- This beam squeezes a transformer's upper yoke from the rear, presses down the coils and takes half the lifting lugs.
- Datum: mid-length (x), underside (up), inner face (back).
- Yoke packings: x = ±175; stepped ones at 0, ±325. The yoke's centre joint, at x = 0, must be pressed too.
- M12 studs: x = ±435, 73 up, 8 kN; x = ±459, 32 up, 12 kN. Nuts sit on 10 mm plates; studs and plates also earth the front beam.
- Tie pins, 30 mm: x = 0, ±350, 31 up, at the bottom of their holes; 14 kN down each.
- M10 pressure screws below: 91.2 mm either side of each tie pin, 16 back; 7 kN each, adjustable.
- On top: lifting lugs at x = ±280, 6.8 kN each at 30° from vertical; brackets at x = ±185; M6 core-earth strap at x = −120, 17 back.
- M8 earth bolts, inner face: x = ±20, 48 up.
- M6 cable clips, rear face: x = ±54, ±316, 56 up; x = 390, 520, 40 up.
- 300 a year.

Three jobs meet here: squeezing the yoke, pressing the coils and lifting. A closed tube suits them, since it resists bending both ways and gives flat walls for threads. I saw 100 × 50 × 6 mm S355 tube to 1,075 mm, drill and tap it, weld on the lugs and brackets, press in its bulge cold, and powder coat it. The threads are plugged for the coat, and the earth seats are masked to stay bare: the inner face round the M8 bolts, the top under the strap, and the inside of the wall under the stud plates.

- **Strength:** 20 kN at each end, 274 mm outboard of the packing's middle, gives 5.5 kN m. Over about 17,900 mm³ beside the middle pin hole that is 307 MPa, which rules out S235.
- **Bow:** under 5.5 kN m the middle of a straight beam would stand about 0.7 mm back from the packings' middles and leave the yoke's centre joint unpressed. So the free beam has a bulge of 0.5° toward the yoke, 0.25° to each half, which the studs then draw straight. Over the 175 mm to a packing's middle that is 0.76 mm; a bulge of 0.4° would give 0.61 mm and fall short. The middle then bears too, and each kilonewton there adds about 5 MPa to the 307, so at about 10 kN the S355 beside the pin hole reaches its yield of 355 MPa. On rigid packings the spare 0.06 mm would put about 8 kN there, and each further 0.1 mm about 13 kN more, so I gauge the bulge on every beam. The yoke gives, so the true share is not yet known. The bulge must be tried on a first beam: with the studs at their loads the centre joint must be pressed, and once they are slackened the whole bulge must come back. The joint is pressed between two beams, so I ask the front beam's designer for the same bulge.
- **Pressure screws:** six M10 threads in the lower wall have four pitches each. Counting half of π × 10 × 6 mm as sheared metal, 7 kN gives about 75 MPa.
- **Pins and earth bolts:** the pin holes are 32 mm, for 2 mm of play. The M8 bolts get 11 mm holes, so the pins carry the load.
- **Access:** openings of 26 and 22 mm in the outer wall admit the sockets.
- **Small threads:** seven M6 holes take the clips and the strap.

An 8 mm hole sits near the left end.

The model, in CadQuery:

```python
"""Upper LV clamp. The origin is at mid-length on the underside, midway between the inner and outer faces: y = 0 lies 25 behind the inner face. The beam is drawn free, with its bulge."""

import math
import cadquery as cq

PITCH = 350
LIMBS = (-PITCH, 0, PITCH)
CORE_HALF = 90
TIE_T = 8
TIE_STRIP_T = 2
TIE_PIN_D = 30
TIE_PIN_PLAY = 2
PACKING_T = TIE_T + TIE_STRIP_T
STRAP_X = -120
STRAP_BOLT_Y = 117
CLAMP_L, CLAMP_H, CLAMP_W, CLAMP_R = 1075, 100, 50, 9
CLAMP_WALL = 6
CLAMP_CAMBER = 0.5  # degrees between the free beam's halves, which bulge toward the yoke; the studs draw them straight, so the middle presses the centre joint
CLAMP_IN = CORE_HALF + PACKING_T
CLAMP_Y = CLAMP_IN + CLAMP_W / 2
STUD_PAIR = ((435, 73), (459, 32))  # the lower one, nearer the coils, is set to 12 kN and the other to 8, against the roll from the coils' pressure
YOKE_STUDS = [(end * x, z) for end in (-1, 1) for x, z in STUD_PAIR]
ACCESS_D = 26
UPPER_PIN_H = 32
END_HOLE_X, END_HOLE_EDGE, END_HOLE_D = 520, 20, 8
CLEAR = {8: 9, 12: 13.5}  # clearance holes
BOND_SPAN, BOND_BEYOND, BOND_ACCESS_D = 40, 17, 22  # two bolts M8 above the middle pin, and the openings for their socket
BOND_HOLE_D = CLEAR[8] + TIE_PIN_PLAY  # the pins carry the load
PRESSURE_R = 122
PRESSURE_Y = 116
CENTRE = 35
UPPER_BLOCK_ANGLE = math.acos((PRESSURE_Y - CENTRE) / PRESSURE_R)
CLIP_HIGH, CLIP_LOW = 56, 40
CLIPS = [(-316, CLIP_HIGH), (-54, CLIP_HIGH), (54, CLIP_HIGH), (316, CLIP_HIGH), (390, CLIP_LOW), (END_HOLE_X, CLIP_LOW)]

# The holes for the bolts of the earthing tie plate
BOND_Z = UPPER_PIN_H + BOND_BEYOND - TIE_PIN_PLAY / 2
UPPER_BOND = [(hand * BOND_SPAN / 2, BOND_Z) for hand in (-1, 1)]

pressure_seats = [
    (x + hand * PRESSURE_R * math.sin(UPPER_BLOCK_ANGLE), PRESSURE_Y - CLAMP_Y)
    for x in LIMBS
    for hand in (-1, 1)
]

# A yoke clamp along x, standing on z = 0
bore = (
    cq.Workplane("XY", origin=(0, 0, CLAMP_H / 2))
    .box(CLAMP_L, CLAMP_W - 2 * CLAMP_WALL, CLAMP_H - 2 * CLAMP_WALL)
    .edges("|X")
    .fillet(CLAMP_R - CLAMP_WALL)
)
tube = (
    cq.Workplane("XY", origin=(0, 0, CLAMP_H / 2))
    .box(CLAMP_L, CLAMP_W, CLAMP_H)
    .edges("|X")
    .fillet(CLAMP_R)
    .cut(bore)
)

# The holes of its two tall walls
clamp = (
    tube.copyWorkplane(cq.Workplane("XZ"))
    # inner wall
    .pushPoints([(-END_HOLE_X, END_HOLE_EDGE)])
    .circle(END_HOLE_D / 2)
    .cutBlind(CLAMP_W)
    .pushPoints(UPPER_BOND)
    .circle(BOND_HOLE_D / 2)
    .cutBlind(CLAMP_W)
    .pushPoints(YOKE_STUDS)
    .circle(CLEAR[12] / 2)
    .cutBlind(CLAMP_W)
    .pushPoints([(x, UPPER_PIN_H) for x in LIMBS])
    .circle((TIE_PIN_D + TIE_PIN_PLAY) / 2)
    .cutBlind(CLAMP_W)
    # outer wall
    .pushPoints(UPPER_BOND)
    .circle(BOND_ACCESS_D / 2)
    .cutBlind(-CLAMP_W)
    .pushPoints(YOKE_STUDS)
    .circle(ACCESS_D / 2)
    .cutBlind(-CLAMP_W)
    .pushPoints(CLIPS)
    .circle(6 / 2)
    .cutBlind(-CLAMP_W)  # M6 for the probe cables' clips
)

straight = (
    clamp.copyWorkplane(cq.Workplane("XY"))
    .pushPoints(pressure_seats)
    .circle(10 / 2)
    .cutBlind(CLAMP_WALL)  # M10 for the pressure screws
    .copyWorkplane(cq.Workplane("XY", origin=(0, 0, CLAMP_H)))
    .pushPoints([(STRAP_X, STRAP_BOLT_Y - CLAMP_Y)])
    .circle(6 / 2)
    .cutBlind(-CLAMP_WALL)  # M6 for the core's earth
)

# The bulge: each half leans back from mid-length, and its holes with it
left, right = (
    straight.rotate((0, 0, 0), (0, 0, 1), end * CLAMP_CAMBER / 2).intersect(
        cq.Workplane("XY", origin=(end * CLAMP_L / 2, 0, CLAMP_H / 2)).box(CLAMP_L, 2 * CLAMP_W, 2 * CLAMP_H)
    )
    for end in (-1, 1)
)
result = left.union(right)
```
